- Job: the upright pivot of a vacuum chamber's door, opened by hand many times a day.
- Door: 32 kg, its centre of mass 286 mm from the pivot.
- Datum: middle of the hinge. The fixed block holds two PTFE-lined bronze bushes, bore 10.06 mm, 20 mm long, centred 101 mm above and below the datum.
- The door's knuckles, bore 10.1 mm, run from 113 to 149 mm above and below.
- Thrust washers between block and knuckles carry the weight.
- The pin must not creep out, yet it has to come out upward with ordinary tools when the door is taken off.
- Clean laboratory air, wiped with alcohol. 20 a year.

The door's weight tries to tip it: 32 kg x 9.81 x 286 mm = 90 N·m. Over the 262 mm between the middles of the knuckles that gives about 343 N sideways on each. This load acts 30 mm from the middle of a bush, so the 10 mm pin bends with 343 x 30/98 = 105 MPa, a modest stress.

I use bright bar of 420 stainless. It is harder than 304 and gives the bushes' lining a smooth, rust-resisting surface.

The pin is 318 mm long and stands 10 mm out of each knuckle. Both ends are threaded M10 for dome nuts. As the thread is no larger than the bar, the pin still slides through every bore, and taking off the lower nut frees it upward. The upper nut alone holds the pin up: without it the pin can drop out of the upper knuckle and let the door fall. It must therefore be fixed with thread locker before the pin goes in. A spanner on it then also keeps the pin from turning while the lower nut is undone. A head or shoulder would need thicker bar turned down over its whole length. The ends have 1 mm chamfers to find the bushes.

The model, in OpenSCAD:

```openscad
// Hinge pin.

$fn = 96;

HINGE_L = 298;
PIN_D = 10;
PIN_END = HINGE_L / 2 + 10;
CHAMFER = 1;

// M10 at both ends
rotate_extrude()
    polygon([
        [0, -PIN_END],
        [PIN_D / 2 - CHAMFER, -PIN_END],
        [PIN_D / 2, -PIN_END + CHAMFER],
        [PIN_D / 2, PIN_END - CHAMFER],
        [PIN_D / 2 - CHAMFER, PIN_END],
        [0, PIN_END]
    ]);
```
